Metal core of a side strut of a prosthetic socket. Datum: middle of its pivot pin; y outward from the limb, z up, x along the pin.

- Pivot: 6 mm pin, 24 mm long, through a hub lug 16 mm wide. The strut leans outward by 0 to 15°, and metal must end the travel both ways.
- Lug's end: a V with its root at y 6.5, z 1.4; its corners are at y 12.5, z 11.8 and y 9.8, z −11.8.
- Two M8 screws, threaded in the core, press on the V. They pass y 29.5, z 2: at x −3.9 sloping down inward by 22.5°, at x 3.9 up by 21.5°.
- Outer shell: seats at y 24.5, on two M3 screws at x 0, z 36 and 52. Its edges run from x ±24.5 at z −14 to ±27.4; its top slants from z 54.5 (−x) to 68 (+x).
- Limb pad: back curved to R140, at y 20.4.
- Load: 540 N outward at z 54.5, each step.
- 40 a year.

The push of 540 N at 54.5 mm makes 29 N m at the pin, step after step, so I mill the core from solid 7075.

A fork with a 16.2 mm gap takes the lug, between cheeks of 3.9 mm that end flush with the pin. I put the gap's floor at y 12.5. It meets the lug's upper corner at 0° and the lower one at 15°, so one flat face gives both stops.

The blade lies between the shell's seat and the pad's curve: 4.1 mm thick in the middle and 6.8 at the edges. Meeting the foot at a sharp corner would gather the stress there, so a 3 mm fillet joins the two. Nearer the limb, a 45° ramp leads the pull down into the fork.

Windows lighten the blade on both sides of a middle spine, which also holds the shell's two screws. Stepped pockets, cut from the outer face, hollow the foot round the M8 threads. The pin hole is reamed and the threads tapped in a jig.

CAD program (CadQuery, mm):

```python
"""Left core."""

import math
import cadquery as cq

LUG_END = 12.5
PIN_D = 6
HEEL_Z = -14
HEEL_HALF = 24.5
SOLE_T = 2
SOLE_SLOPE = 35
KNUCKLE_R, FOOT_TOP, FORK_W, NECK_Y, NECK_FILLET, ROOT_FILLET = 7, 9, 24, 6.5, 3, 3
FORK_GAP = 16.2
SHELF_TOP, SHELF_HALVES, SHELF_RADII = 14.5, (10, 16), (4, 6.2)  # on the foot, round the counter screw's thread
GUSSET_TOP, RAMP_BLENDS = 24, (6, 11)
CORE_Y, BLADE_Y, BLADE_R, FLAT_Y = 24.5, 20.4, 140, 17
CROWN_Y = 31
HEAD_Y, HEAD_ROOM_D = 21.5, 8.2  # top of the cover screws, and their counterbore
SLOT_Z = 2
BEZEL_Y = 28.3
BEZEL_T = 2.4
THRUST = {"angle": dict(d=8, x=-3.9, tilt=22.5),
          "counter": dict(d=8, x=3.9, tilt=-21.5)}
PAD_T = 8
SIDE = dict(half=27.4, tops=(68, 54.5), corner=11, screws=[(0, 36), (0, 52)],
            windows=[(14, 9, 27, 52), (-14, 9, 27, 52), (14.7, 16, 42, 61), (-14.7, 16, 42, 52)])
WINDOW_R = 3.5
FOOT_POCKETS = {floor: [*[(side * x, width, low, 6.5) for side in (-1, 1)], (10, 14.5, low, -2.6)]
                for floor, x, width, low in ((19.5, 16.2, 12.9, -15), (16.7, 14.9, 10.3, -10.6), (14, 13.5, 7.5, -10.6))}
FOOT_POCKET_R = 2.7
M3_CLEAR = 3.4
M3_HEAD = 6.72
LEAD_IN = 0.3  # chamfer on seats, spigots and shaft ends
FAR = 300


def sin(degrees):
    return math.sin(math.radians(degrees))


def cos(degrees):
    return math.cos(math.radians(degrees))


def tan(degrees):
    return math.tan(math.radians(degrees))


def polar(radius, degrees):
    return radius * cos(degrees), radius * sin(degrees)


def outline(corners):
    """A polygon through (x, y) or (x, y, radius)."""
    points = [corner[:2] for corner in corners]
    sketch = cq.Sketch().polygon([*points, points[0]])
    for x, y, radius in (corner for corner in corners if len(corner) > 2):
        sketch = sketch.vertices(cq.selectors.NearestToPointSelector((x, y, 0))).fillet(radius).reset()
    return sketch


def both_sides(corners):
    """The right half of an outline, and its mirror image."""
    return [*corners, *[(-x, *rest) for x, *rest in reversed(corners)]]


def through(sketch, plane):
    return cq.Workplane(plane).placeSketch(sketch).extrude(FAR, both=True)


def countersink(x, z, depth, above=0.5):
    """Seat, clearance hole and counterbore for an ISO 10642 screw whose head ends at HEAD_Y."""
    return (
        cq.Workplane("XY", origin=(x, HEAD_Y, z))
        .polyline([(0, -PAD_T), (HEAD_ROOM_D / 2, -PAD_T), (HEAD_ROOM_D / 2, -above), (M3_HEAD / 2 + above, -above),
                   (M3_CLEAR / 2, (M3_HEAD - M3_CLEAR) / 2), (M3_CLEAR / 2, depth), (0, depth)])
        .close()
        .revolve(360, (0, 0, 0), (0, 1, 0))
    )


def slope_y(z, distance):
    return -(distance + z * cos(SOLE_SLOPE)) / sin(SOLE_SLOPE)


FOOT_Z = HEEL_Z + SOLE_T


def thread_hole(d, x, tilt):
    """A thrust screw's tapped hole, from the middle of the slot to where it has run out into the fork."""
    axis = cq.Plane((x, BEZEL_Y + BEZEL_T / 2, SLOT_Z), (1, 0, 0), (0, cos(tilt), sin(tilt)))
    depth = (BEZEL_Y + BEZEL_T / 2 - LUG_END) / cos(tilt) + d / 2 * abs(tan(tilt)) + 1
    return cq.Workplane(axis).circle(d / 2).extrude(-depth)


def blade_outline(strut):
    half, (right, left), corner = strut["half"], strut["tops"], strut["corner"]
    return outline([(-HEEL_HALF, HEEL_Z), (HEEL_HALF, HEEL_Z), (half, right, corner), (-half, left, corner)])


def strut_plan():
    """Seen along the strut: the fork, and the sides that open at 45 degrees to the blade."""
    wide = FORK_W / 2 + CORE_Y - NECK_Y
    return [(FORK_W / 2, -2 * KNUCKLE_R), (FORK_W / 2, NECK_Y, NECK_FILLET), (wide, CORE_Y), (wide, 2 * CROWN_Y)]


def above_foot():
    """Seen from the limb, as (x, z): all that lies over the foot and its shelf."""
    (top, base), (convex, concave) = SHELF_HALVES, SHELF_RADII
    return outline(both_sides([(top, SHELF_TOP, convex), (base, FOOT_TOP, concave), (3 * base, FOOT_TOP), (3 * base, FAR / 2)]))


RAMP_Y = LUG_END - SHELF_TOP + FOOT_TOP  # where the ramp leaves the top of the foot


def above_ramp():
    """Seen along the pin, as (y, z): all that lies over the fork and the ramp."""
    low, high = RAMP_BLENDS
    return outline([(-FAR, FOOT_TOP), (RAMP_Y, FOOT_TOP, low), (FLAT_Y, FOOT_TOP + FLAT_Y - RAMP_Y, high), (FLAT_Y, FAR), (-FAR, FAR)])


def limb_room():
    """It leaves the face toward the limb, which is hollow, and ends in a fillet on the foot."""
    blade = cq.Workplane("XY", origin=(0, BLADE_Y - BLADE_R, 0)).circle(BLADE_R).extrude(FAR)
    return (
        cq.Workplane("XZ").placeSketch(above_foot()).extrude(-CORE_Y)
        .intersect(blade)
        .edges()
        .filter(lambda edge: edge.BoundingBox().ymin > LUG_END and edge.Center().z < GUSSET_TOP + 1)
        .fillet(ROOT_FILLET)
    )


def on_core(x, width, low, high, floor, corner=WINDOW_R):
    """An oblong pocket from the core's outer face down to its floor."""
    return (
        cq.Workplane("XZ", origin=(x, CORE_Y, (low + high) / 2))
        .rect(width, high - low)
        .extrude(CORE_Y - floor)
        .edges("|Y")
        .fillet(corner)
    )


def strut_core(strut):
    crest = FOOT_TOP - KNUCKLE_R
    core = (
        cq.Workplane("YZ")
        .moveTo(crest, FOOT_TOP)
        .lineTo(crest, FAR / 2)
        .lineTo(CORE_Y, FAR / 2)
        .lineTo(CORE_Y, FOOT_Z)
        .lineTo(slope_y(FOOT_Z, KNUCKLE_R), FOOT_Z)
        .lineTo(*polar(KNUCKLE_R, 270 - SOLE_SLOPE))
        .threePointArc(polar(KNUCKLE_R, 225 - SOLE_SLOPE / 2), (-KNUCKLE_R, 0))
        .threePointArc((crest + FOOT_TOP * cos(135), FOOT_TOP * sin(135)), (crest, FOOT_TOP))
        .close()
        .extrude(2 * HEEL_HALF, both=True)
        .intersect(through(blade_outline(strut), "XZ"))
        .intersect(through(outline(both_sides(strut_plan())), "XY"))
        .cut(limb_room().union(through(above_ramp(), "YZ")))
    )

    # its floor is the stop both ways
    gap = cq.Workplane("XY", origin=(0, -2 * KNUCKLE_R, HEEL_Z)).box(
        FORK_GAP, LUG_END + 2 * KNUCKLE_R, SHELF_TOP - HEEL_Z, centered=(True, False, False))
    core = core.cut(gap)

    for window in strut["windows"]:
        core = core.cut(on_core(*window, FOOT_TOP))
    for floor, pockets in FOOT_POCKETS.items():
        for pocket in pockets:
            core = core.cut(on_core(*pocket, floor, FOOT_POCKET_R))

    cheek, pin_r = FORK_W / 2, PIN_D / 2
    pin_hole = (
        cq.Workplane("XY")
        .polyline([(-cheek, 0), (-cheek, pin_r + LEAD_IN), (-cheek + LEAD_IN, pin_r),
                   (cheek - LEAD_IN, pin_r), (cheek, pin_r + LEAD_IN), (cheek, 0)])
        .close()
        .revolve(360, (0, 0, 0), (1, 0, 0))
    )
    core = core.cut(pin_hole)

    for screw in THRUST.values():
        core = core.cut(thread_hole(**screw))
    for x, z in strut["screws"]:
        core = core.cut(countersink(x, z, CROWN_Y - FLAT_Y))
    return core


result = strut_core(SIDE)
```
